Where a cable sleeve enters the robot's elbow, it ends in a round metal collar. Your part holds that collar on the elbow housing, so that the cast cover can come off with the cables in place.

Datum: midway between two M4 tapped holes, 20 mm apart, on top of the housing's gasket. The centre of the collar's shoulder is 22.3 mm outboard and 35.9 mm up. Its axis points outboard and rises 18° from the housing. Inside the shoulder (Ø44) the collar has a Ø35 spigot with one flat, 16.5 mm from the axis, facing sideways; a snap-ring groove leaves 2.1 mm beside the shoulder.

The cover's spout ends just inboard of the shoulder. It is an arch of 24 mm outside radius round the collar's axis, with a 40 mm wide slot open toward the housing, and this end must be closed. The housing's face ends 15 mm outboard of the datum, in a 26 mm radius, so the last 16.5 mm of the spout have no floor. The sleeve pulls with up to 50 N along the axis. 300 a year.

One bent piece of sheet can be foot, upright and end wall together. The snap ring leaves 2.1 mm, so the sheet is 2 mm thick: DC01, laser cut, bent, tumbled and zinc plated.

The foot points inboard and is 39 mm wide, so it fits in the spout's 40 mm slot. The upright leans over the foot at 72°, which sets it square to the collar's axis. From 10 mm up it widens to 48 mm and ends in a 24 mm radius, the same as the spout, whose end it closes from there up.

Lower down, the foot and the bend close the slot but for the play that the cover needs to go on, at least 0.5 mm a side. At 36 mm wide they would leave a gap of at least 2 mm on either side, 10 mm high, which would run on beside the foot where that overhangs the housing.

The collar's hole is 35.3 mm with a flat 16.65 mm from its centre. That leaves 0.15 mm of play and keeps the collar from turning.

The pull acts 37.8 mm up the sheet: 50 x 37.8 / (39 x 2² / 6) = 73 MPa at the root, which soft steel stands. Two 4.5 mm holes take the screws.

The part in FreeCAD (millimetres):

```python
"""Collar bracket. Its origin is level with the gasket's top, 34 mm outboard of the datum, where the planes of the foot's underside and the upright's outboard face meet; y points inboard and z up."""

import math
import FreeCAD as App
import Part
from FreeCAD import Vector

GASKET_GAP = 0.8
CLEAR = {3: 3.4, 4: 4.5, 5: 5.5, 6: 6.6, 8: 9, 10: 11, 16: 18}


def polar(radius, angle, centre=(0, 0)):
    return centre[0] + radius * math.cos(math.radians(angle)), centre[1] + radius * math.sin(math.radians(angle))


DOME_Y = -80
SPOUT_Y = -116
SPOUT_TILT = 18
SPOUT_R = 24
COLLAR_BRACKET_T, COLLAR_FOOT, COLLAR_SEAT = 2, (39, 42), 2.3  # its foot: width (it closes the spout's slot of 40), length; the collar's shoulder, from the spout's end
COLLAR_RISE = (DOME_Y - GASKET_GAP - SPOUT_Y) / math.cos(math.radians(SPOUT_TILT)) + COLLAR_SEAT * math.tan(math.radians(SPOUT_TILT))
COLLAR_FOOT_HOLES = [(-10, 34), (10, 34)]
COLLAR_SPIGOT = (35, -4)
COLLAR_FLAT_X = 16.5  # a flat on the spigot keeps the collar from turning in its bracket
COLLAR_WEB, COLLAR_PLAY = 10, 0.15  # the bracket is as narrow as its foot up to the web
COLLAR_HEEL = 2 * COLLAR_BRACKET_T / math.tan(math.radians(90 - SPOUT_TILT) / 2)  # where its bend begins


def collar_upright():
    """The outline of the upright's wide part; its heights count up the sheet from the foot's underside."""
    a, b = Vector(-SPOUT_R, COLLAR_WEB, 0), Vector(SPOUT_R, COLLAR_WEB, 0)
    c, d = Vector(SPOUT_R, COLLAR_RISE, 0), Vector(-SPOUT_R, COLLAR_RISE, 0)
    crown = Part.Arc(c, Vector(0, COLLAR_RISE + SPOUT_R, 0), d)
    return Part.Face(Part.Wire([Part.makeLine(a, b), Part.makeLine(b, c), crown.toShape(), Part.makeLine(d, a)]))


def collar_hole():
    r, flat = COLLAR_SPIGOT[0] / 2 + COLLAR_PLAY, COLLAR_FLAT_X + COLLAR_PLAY
    half = math.sqrt(r ** 2 - flat ** 2)
    a, b = Vector(flat, half, 0), Vector(flat, -half, 0)
    return Part.Face(Part.Wire([Part.Arc(a, Vector(-r, 0, 0), b).toShape(), Part.makeLine(b, a)]))


t, (width, length), lean = COLLAR_BRACKET_T, COLLAR_FOOT, 90 - SPOUT_TILT
heel, top = (COLLAR_HEEL, 2 * t), polar(COLLAR_WEB + 1, lean)

# foot, bend and web, drawn from the side
outer = [Vector(-width / 2, *polar(2 * t, a, heel)) for a in (90 + lean, 180 + lean / 2, 270)]
inner = [Vector(-width / 2, *polar(t, a, heel)) for a in (270, 180 + lean / 2, 90 + lean)]
toe = [Vector(-width / 2, length, 0), Vector(-width / 2, length, t)]
tip = [Vector(-width / 2, *polar(t, -SPOUT_TILT, top)), Vector(-width / 2, *top)]
profile = Part.Wire([
    Part.Arc(*outer).toShape(),
    Part.makeLine(outer[2], toe[0]),
    Part.makeLine(toe[0], toe[1]),
    Part.makeLine(toe[1], inner[0]),
    Part.Arc(*inner).toShape(),
    Part.makeLine(inner[2], tip[0]),
    Part.makeLine(tip[0], tip[1]),
    Part.makeLine(tip[1], outer[0]),
])
foot = Part.Face(profile).extrude(Vector(width, 0, 0))

# upright, drawn flat and then leant
upright = collar_upright().extrude(Vector(0, 0, -t))
hole = collar_hole().translated(Vector(0, COLLAR_RISE, 0)).extrude(Vector(0, 0, -t))
upright = upright.cut(hole).rotated(Vector(0, 0, 0), Vector(1, 0, 0), lean)

bracket = foot.fuse(upright).removeSplitter()
for x, y in COLLAR_FOOT_HOLES:
    bracket = bracket.cut(Part.makeCylinder(CLEAR[4] / 2, t, Vector(x, y, 0)))

result = bracket
Part.show(result)
```
